Last gear and output of a micro servo, in one. Zero is the wheel's underside on its axis, z up, x pointing away from the driver. Angles are from x, with the output at mid-travel.

- Driver: 7 teeth, module 0.4, 25 degrees, shifted 0.2 modules, 3.72 over the tips, z = -0.3 to 4.5, at 6.0 mm; reduction 23:7.
- Below: a 1.4 mm sensor shaft reaches z = 4.0, with a 0.25 deep flat on the +x side of its last 2.5 mm. It must turn with the gear without play. A gear under it takes thrust at -0.02.
- Cover: a 5.0 bore from z = 4.64 to 6.4 in a 6.2 collar. The room round it is 10.2 across, up to 5.6. Two ribs there, z = 4.64 to 5.6, have faces 1.2 mm off the radii at ±95 degrees and stop the travel.
- Horn: 40-tooth socket, 4.68 across, 2.1 deep, bottoming at z = 9.4. A 2 mm thread-forming screw enters 3.2.

Loads: 0.18 N m at stall, 14.7 N sideways at the horn, 50 N down.

Teeth, journal, stop lug and spline are one moulding in glass-filled nylon, so they run true and no joint carries the torque. The gate comes down the screw hole's axis, which keeps weld lines out of the teeth.

The 23-tooth wheel is 9.76 across and 4.5 thick. At stall its teeth carry 0.18 N m / 4.6 mm = 39 N. A ring-shaped hollow from below leaves a 1.2 web and avoids a thick lump that would sink.

The journal is 4.96, for 0.04 of play. The lug is 2.4 wide and stands 0.95 on the wheel's upper face, where the ribs are; it meets them 3.9 mm out, at 46 N.

The shaft's seat has a flat and three crush ribs, which take up the play. It is 4.3 deep, so the tip never bottoms. The spline is 4.7 over its teeth and 2.4 long, round a 1.6 pilot 4 mm deep.

CAD program (FreeCAD, mm):

```python
"""Output gear."""

from math import acos, atan, cos, degrees, pi, radians, sin, sqrt, tan

import FreeCAD as App
import Part
from FreeCAD import Vector

TOP_SEAM = 16.5
SPLINE_TOP = 30.7
EDGE_R = 0.15
LEAD_IN = 0.15
INNER_R = 0.25
WELL_H = 0.8
DECK_TOP = TOP_SEAM - WELL_H
MOTOR_CENTRES, GEAR_CENTRES = 5.55, 6  # from the pin to the motor and to the output
STAGES = [(0.3, 7, 32, 1, 0.4, 2.85, 9.32, 0.095),
          (2 * GEAR_CENTRES / 52, 10, 42, 1.3, 0.4, 2.93, 9.96, 0.05),
          (2 * GEAR_CENTRES / 38, 9, 29, 2.1, 0.35, 3.65, 9.56, 0.05),
          (0.4, 7, 23, 4.5, 0.2, 3.72, 9.76, 0.06)]
PRESSURE_ANGLE = 25
BACKLASH = [0.06, 0.04, 0.04, 0.04]  # stage by stage; with the running play the output has 2 deg of free play
PINION_THINNING = 0.025  # in modules; the rest of the backlash comes off the wheel's teeth
RUN_PLAY = 0.03  # on the diameter, between the shaft and its seat; the seat is moulded to size, as a reamer would cut off its ribs
WHEEL_GAP = 0.3
CRUSH, CRUSH_R = 0.1, 0.25  # ribs that grip a pressed part give this much a side
WHEEL_Z = [DECK_TOP + WHEEL_GAP + sum(stage[3] + WHEEL_GAP for stage in STAGES[:k]) for k in range(4)]
SPLINE_TEETH, SPLINE_D, SPLINE_ROOT_D, SPLINE_L = 40, 4.7, 4.3, 2.4
BEARING_D, JOURNAL_PLAY = 5, 0.04  # the journal's cavity is lapped to size after the first shots
JOURNAL_D = BEARING_D - JOURNAL_PLAY
OUT_PILOT_D, OUT_MOUTH_D, OUT_MOUTH_H = 1.6, 2.8, 0.15
OUT_PILOT_DEPTH, OUT_HUB_D, OUT_RIM_D, OUT_WEB = 4, 3.2, 5.8, 1.2
LUG_W, LUG_H, LUG_FROM, LUG_TO = 2.4, 0.95, 3.3, 4.85  # stop lug, LUG_H over the wheel's upper face; it starts at the underside and fills two tooth gaps, which never reach the driver
POT_SHAFT_D = 1.4
POT_FLAT = 0.25
POT_FLAT_L = 2.5
POT_GRIP = 4
TIP_ROOM = 0.3


def polar(radius, angle):
    return Vector(radius * cos(angle), radius * sin(angle), 0)


def involute(angle):
    return tan(angle) - angle


def polygon_face(points):
    return Part.Face(Part.makePolygon(points + points[:1]))


def spline_edge(points):
    curve = Part.BSplineCurve()
    curve.interpolate(points)
    return curve.toShape()


def gear_outline(module, teeth, shift, tip, root, gap_at, thinning):
    """Involute teeth with fully rounded roots, between the radii root and tip; one gap points to the angle gap_at; thinning is in modules."""
    alpha = radians(PRESSURE_ANGLE)
    base = module * teeth / 2 * cos(alpha)
    gap = (pi / 2 - 2 * shift * tan(alpha) + thinning) / teeth - involute(alpha)
    first, last = 0, tan(acos(base / (tip + 0.1 * module)))
    for _ in range(60):  # the roll angle at which the root's arc runs into the flank without a notch
        first = max(0, root / base - tan(pi / 4 - (gap + first) / 2))
    rolls = [first + (last - first) * (k / 5) ** 0.7 for k in range(6)]
    flank = [polar(base / cos(atan(roll)), gap + roll - atan(roll)) for roll in rolls]
    other = [Vector(p.x, -p.y, 0) for p in flank]
    peak = Vector(tip + module, 0, 0)
    space = Part.Face(Part.Wire([
        Part.Arc(flank[0], Vector(root, 0, 0), other[0]).toShape(),
        spline_edge(other),
        Part.LineSegment(other[-1], peak).toShape(),
        Part.LineSegment(peak, flank[-1]).toShape(),
        spline_edge(flank)]))
    spaces = [space.rotated(Vector(), Vector(0, 0, 1), k * 360 / teeth) for k in range(teeth)]
    disc = Part.Face(Part.Wire(Part.makeCircle(tip)))
    outline = disc.cut(spaces).Faces[0]
    return outline.rotated(Vector(), Vector(0, 0, 1), gap_at)


def wheel_outline(stage, toward):
    """The wheel of a stage, with a gap toward its pinion; its shift makes the pair fit their centres."""
    module, mate_teeth, teeth, _, mate_shift, mate_d, tip_d, clearance = STAGES[stage]
    alpha, both, centres = radians(PRESSURE_ANGLE), mate_teeth + teeth, GEAR_CENTRES if stage else MOTOR_CENTRES
    working = acos(module * both / 2 * cos(alpha) / centres)
    shift = (involute(working) - involute(alpha)) * both / (2 * tan(alpha)) - mate_shift
    return gear_outline(module, teeth, shift, tip_d / 2, centres - mate_d / 2 - clearance, toward, BACKLASH[stage] / module - PINION_THINNING)


def spline_outline(grow=0):
    """The 40-tooth servo spline."""
    radii = SPLINE_D / 2 + grow, SPLINE_ROOT_D / 2 + grow
    return polygon_face([polar(radii[k % 2], k * pi / SPLINE_TEETH) for k in range(2 * SPLINE_TEETH)])


def lead_in(d, size=LEAD_IN):
    """The cone that chamfers a hole's mouth at z = 0; the hole runs toward +z."""
    return Part.makeCone(d / 2 + size, d / 2, size)


def crush_ribs(d, length, angles):
    """Ribs with tapered ends that grip a part of diameter d, which comes in at z = 0."""
    ribs = []
    for angle in angles:
        rib = Part.makeCylinder(CRUSH_R, length, polar(d / 2 - CRUSH + CRUSH_R, radians(angle)))
        ribs.append(rib.makeChamfer(LEAD_IN, [e for e in rib.Edges if e.CenterOfMass.z < 0.01]))
    return ribs


face, top = STAGES[3][3], SPLINE_TOP - WHEEL_Z[3]
flat, seat, ramp = POT_SHAFT_D / 2 - POT_FLAT, POT_GRIP + TIP_ROOM, POT_GRIP - POT_FLAT_L + 5 * LEAD_IN

spline = spline_outline().translated(Vector(0, 0, top - SPLINE_L)).extrude(Vector(0, 0, SPLINE_L))
bevel = polygon_face([Vector(SPLINE_ROOT_D / 2 - 0.1, 0, top),
                      Vector(SPLINE_D / 2 + 0.1, 0, top - 0.35),
                      Vector(SPLINE_D / 2 + 0.1, 0, top)])
spline = spline.cut(bevel.revolve(Vector(), Vector(0, 0, 1), 360))

gear = wheel_outline(3, 180).extrude(Vector(0, 0, face))
groove = Part.makeCylinder(OUT_RIM_D / 2, face - OUT_WEB).cut(Part.makeCylinder(OUT_HUB_D / 2, face - OUT_WEB))
groove = groove.makeFillet(INNER_R, [e for e in groove.Edges if abs(e.CenterOfMass.z - (face - OUT_WEB)) < 0.01])
gear = gear.cut(groove)

journal = Part.makeCylinder(JOURNAL_D / 2, top - SPLINE_L - face, Vector(0, 0, face))
journal = journal.makeChamfer(LEAD_IN / 2, [e for e in journal.Edges if abs(e.CenterOfMass.z - (top - SPLINE_L)) < 0.01])
gear = gear.fuse(journal)
gear = gear.makeFillet(EDGE_R, [e for e in gear.Edges if isinstance(e.Curve, Part.Circle)
                                and abs(e.Curve.Radius - JOURNAL_D / 2) + abs(e.CenterOfMass.z - face) < 0.01])

# stop lug
x_from, x_to = sqrt(LUG_FROM ** 2 - (LUG_W / 2) ** 2), sqrt(LUG_TO ** 2 - (LUG_W / 2) ** 2)
a, b = Vector(x_from, -LUG_W / 2, 0), Vector(x_to, -LUG_W / 2, 0)
c, d = Vector(x_to, LUG_W / 2, 0), Vector(x_from, LUG_W / 2, 0)
lug = Part.Face(Part.Wire([
    Part.LineSegment(a, b).toShape(),
    Part.Arc(b, Vector(LUG_TO, 0, 0), c).toShape(),
    Part.LineSegment(c, d).toShape(),
    Part.Arc(d, Vector(LUG_FROM, 0, 0), a).toShape()])).extrude(Vector(0, 0, face + LUG_H))
gear = gear.fuse([spline, lug]).removeSplitter()

# seat for the flatted potentiometer shaft
bore = Part.makeCylinder((POT_SHAFT_D + RUN_PLAY) / 2, seat).fuse(lead_in(POT_SHAFT_D + RUN_PLAY))
# the flat, with a ramp at its mouth
key = polygon_face([Vector(x, -POT_SHAFT_D / 2, z) for x, z in (
    (flat, seat), (flat, ramp), (flat + 2 * POT_FLAT, ramp - 2 * POT_FLAT), (flat + 2 * POT_FLAT, seat))])
key = key.extrude(Vector(0, POT_SHAFT_D, 0))
# ribs take up the play and press the tip against the flat; the seat's wall bears the side load
ribs = [rib.translated(Vector(0, 0, LEAD_IN)) for rib in crush_ribs(POT_SHAFT_D, seat - LEAD_IN, (0, 120, -120))]
gear = gear.cut(bore.cut([key] + ribs))

pilot = Part.makeCylinder(OUT_PILOT_D / 2, OUT_PILOT_DEPTH, Vector(0, 0, top - OUT_PILOT_DEPTH))
mouth = Part.makeCylinder(OUT_MOUTH_D / 2, OUT_MOUTH_H, Vector(0, 0, top - OUT_MOUTH_H))
gear = gear.cut(pilot).cut(mouth)

result = gear
Part.show(result)
```
